This indoor cover closes the electronics drum of a vacuum pump, 400 a year, and carries the controller's circuit board, which hangs on it by its hand-plugged sockets. It lies in a recess 184.6 mm wide, 66 mm high and 1.5 mm deep round a 164 × 56 mm window; from the middle of the recess's lower edge, seen from outside, M3 threads stand at (±87, 8) and (±87, 38). On the board are a 25-way D-sub at (−19.5, 23) and 9-way ones at (−32, 50) and (46.5, 23), with shells 39.6 and 17.5 mm wide, 8.3 mm high and reaching 6 mm from the cover's back, and 2.8 mm jack screws 47 and 25 mm apart; M10 round sockets at (−72, 18) and (−57, 18); 7 mm keys at (−77, 47) and (−66, 47); and 3 mm lamps at (−78, 38), (−56, 54) and (−72, 55.5).

All the openings lie in one plane, so a flat sheet does the job. I laser cut it from 1.5 mm aluminium 5052, which needs no tooling and no paint against rust indoors.

At 1.5 mm the sheet lies flush in its recess, and the 6 mm D-sub shells still stand 4.5 mm proud for their plugs. The outline of 184 × 65.4 mm leaves 0.3 mm all round. A plug being pushed in presses the sheet onto the recess floor round the window, so it bends over the window's 56 mm height; the four screws take the pull.

The jack screws locate the D-sub sockets, so their holes are close, at 3.2 mm, while the D openings clear the shells by 1 mm above and below. Between the two remain webs of about 2 mm, wider than the sheet is thick, as laser cutting needs.

Key holes of 8 mm leave 0.5 mm all round, so the keys move freely. Lamps get 3.6 mm holes and the round sockets 10.5 mm.

CAD program (build123d, mm):

```python
"""Control panel."""

import math
from collections import namedtuple
from build123d import *

Holes = namedtuple("Holes", "face spots d depth pitch head edge", defaults=(0, None, 0))  # tapped if it has a pitch; head: a counterbore; edge: a chamfer at the mouth


def polar(r, *angles):
    return [(r * math.cos(math.radians(a)), r * math.sin(math.radians(a))) for a in angles]


def grid(xs, ys):
    return [(x, y) for x in xs for y in ys]


def side(angle, r, z=0):
    """A face that looks outward at this angle and radius; its y is up."""
    return Plane((*polar(r, angle)[0], z), polar(1, angle + 90)[0], polar(1, angle)[0])


COOLER_H = 66
FLAT_X = 101
PANEL_W = 184
PANEL_T = 1.5
PANEL_SCREW_Y = 87
PANEL_FACE = side(0, FLAT_X - PANEL_T)
CONTROL_TAPS = Holes(PANEL_FACE, grid((-PANEL_SCREW_Y, PANEL_SCREW_Y), (8, 38)), 3, 10, 0.5)
DSub = namedtuple("DSub", "pins shell screws")  # IEC 60807-3
DSUB9 = DSub(9, 16.3, 25)
DSUB25 = DSub(25, 38.4, 47)
DSUB_H = 7.9
DSUBS = [(DSUB9, (-32, 50)), (DSUB9, (46.5, 23)), (DSUB25, (-19.5, 23))]
JACK_SPOTS = [(x + way * size.screws / 2, y) for size, (x, y) in DSUBS for way in (-1, 1)]
KEY_SPOTS, KEY_D = [(-77, 47), (-66, 47)], 7
LAMP_SPOTS, LAMP_D = [(-78, 38), (-56, 54), (-72, 55.5)], 3
ROUND_SPOTS = [(-72, 18), (-57, 18)]
ROUND_D = 10


def dee(size, grow=0):
    """The D of a D-sub shell."""
    with BuildSketch(mode=Mode.PRIVATE) as outline:
        Trapezoid(size.shell + 0.8 + 2 * grow, DSUB_H + 2 * grow, 80, rotation=180)
        fillet(outline.vertices(), 2.5 + grow)
    return outline.sketch


with BuildPart() as panel:
    with BuildSketch():
        with Locations((0, COOLER_H / 2)):
            RectangleRounded(PANEL_W, COOLER_H - 0.6, 1)
        for size, at in DSUBS:
            add(Pos(at) * dee(size, 1.2), mode=Mode.SUBTRACT)
        for spots, d in ((CONTROL_TAPS.spots, 3.4), (JACK_SPOTS, 3.2), (KEY_SPOTS, KEY_D + 1), (LAMP_SPOTS, LAMP_D + 0.6), (ROUND_SPOTS, ROUND_D + 0.5)):
            with Locations(*spots):
                Circle(d / 2, mode=Mode.SUBTRACT)
    extrude(amount=PANEL_T)

result = panel.part
```
